Two of these arms go in each truck, 400 a year. Each carries a sprung castor and swings 1.75° down and 1.25° up about a level 16 mm pin. Distances run from the pin's axis.

- Pin: two bushes, 18 outside, with flanges 24 × 1, between cheeks 96 apart and 12 thick.
- Castor: plate 110 × 140 centred at 200, its top 12.5 below the pin's axis; M10 from below at 160 and 240, 105 apart across.
- Spring: 66 across at 110, pressing down with 4.3 kN. A 40 mm post runs down its middle through the arm; the post's 56 mm head is the lower stop.
- Upper stop: the cheeks' lower edges, above the castor.
- Behind the pin, at 20 and 48, four M10 screws 50 apart across hold a bar that passes up to 470 N m to the other arm.

The castor bears 2.4 kN, at most 5.4.

Everything the arm meets lies in one plane or crosses it, so a flat S355 plate 25 mm thick serves, with no welds. It is laser cut, tapped for the screws and reamed across for the bushes.

It is 93 mm wide at the pin: with two 1 mm flanges that leaves 1 mm of play between the cheeks. Toward the castor it widens to 140. This backs the castor plate and brings metal under the cheeks' edges, which act as the upper stop.

The cross bore leaves 3.5 mm above and below it. The 470 N m from the bar gives 470,000 / 6,070 = 77 MPa there. At the spring the plate has a 43 mm hole, 1.5 mm clear of the post all round; the remaining 50 mm takes 5,400 × 122 / 5,208 = 126 MPa at the highest castor load, with the wheel trailing 32 mm beyond its swivel axis. The spring rests on the rim around that hole.

CAD program (build123d, mm):

```python
"""Swing arm. The pin's axis is at x = -105, z = 12.5; the underside is at z = 0, and the castor lies toward +x."""

import math
from build123d import *

CASTOR_AT = (95, 258)
CASTOR_PLATE = (110, 140)
SWING_T = 25
SWING_W = 93
SWING_X = -105
SPRING_X = 5
POST_D = 40
ROLL_BAR_X = (-168, -108)
BUSH_OD = 18  # housing bore
CUT = Mode.SUBTRACT


def across(axis, level):
    """The sketch plane square to an axis. It shows (y, z) for "x", (x, z) for "y" and (x, y) for "z"."""
    return {"x": Plane.YZ.offset(level), "y": Plane.XZ.offset(-level), "z": Plane.XY.offset(level)}[axis]


def spot(axis, level, u, v):
    return {"x": (level, u, v), "y": (u, level, v), "z": (u, v, level)}[axis]


def outline(corners):
    """A sketch through corners (u, v) or (u, v, radius)."""
    with BuildSketch(mode=Mode.PRIVATE) as sketch:
        with BuildLine():
            Polyline(*[c[:2] for c in corners], close=True)
        make_face()
        for c in corners:
            if len(c) > 2 and c[2]:
                fillet(sketch.vertices().sort_by_distance((c[0], c[1], 0))[0], c[2])
    return sketch.sketch


def both_sides(half, index=0):
    """The corners of a symmetric outline from those of one half; index says which coordinate changes its sign."""
    return half + [tuple(-v if i == index else v for i, v in enumerate(c)) for c in half[::-1] if c[index]]


def grid(us, vs):
    return [(u, v) for u in us for v in vs]


def prism(axis, start, end, shape, mode=Mode.ADD, at=Location()):
    """Extrudes a sketch, or an outline of corners, along an axis."""
    sketch = outline(shape) if isinstance(shape, list) else shape
    plane = Plane(at * across(axis, start).location)
    way = plane.z_dir * (-1 if axis == "y" else 1) * math.copysign(1, end - start)
    return extrude(plane * sketch, abs(end - start), dir=way, mode=mode)


def rods(axis, start, end, d, places=((0, 0),), mode=Mode.ADD):
    turn = {"x": (0, 90, 0), "y": (90, 0, 0), "z": (0, 0, 0)}[axis]
    with Locations(*[spot(axis, (start + end) / 2, u, v) for u, v in places]):
        Cylinder(d / 2, abs(end - start), rotation=turn, mode=mode)


def holes(axis, start, end, d, places=((0, 0),)):
    rods(axis, start, end, d, places, CUT)


CASTOR_SCREWS = grid((-40, 40), (-52.5, 52.5))
ROLL_BAR_SCREWS = grid((-153, -125), (-25, 25))  # in each swing arm


def shifted(places, du, dv):
    return [(u + du, v + dv) for u, v in places]


(x, _), (long, wide) = CASTOR_AT, CASTOR_PLATE
with BuildPart() as arm:
    prism("z", 0, SWING_T, both_sides([(ROLL_BAR_X[0], SWING_W / 2, 8), (x - 75, SWING_W / 2, 10), (x - long / 2 - 2, wide / 2, 8), (x + long / 2 + 2, wide / 2, 8)], 1))
    holes("z", 0, SWING_T, POST_D + 3, [(SPRING_X, 0)])
    holes("z", 0, SWING_T, 10, shifted(CASTOR_SCREWS, x, 0) + ROLL_BAR_SCREWS)
    holes("y", -SWING_W, SWING_W, BUSH_OD, [(SWING_X, SWING_T / 2)])

result = arm.part
```
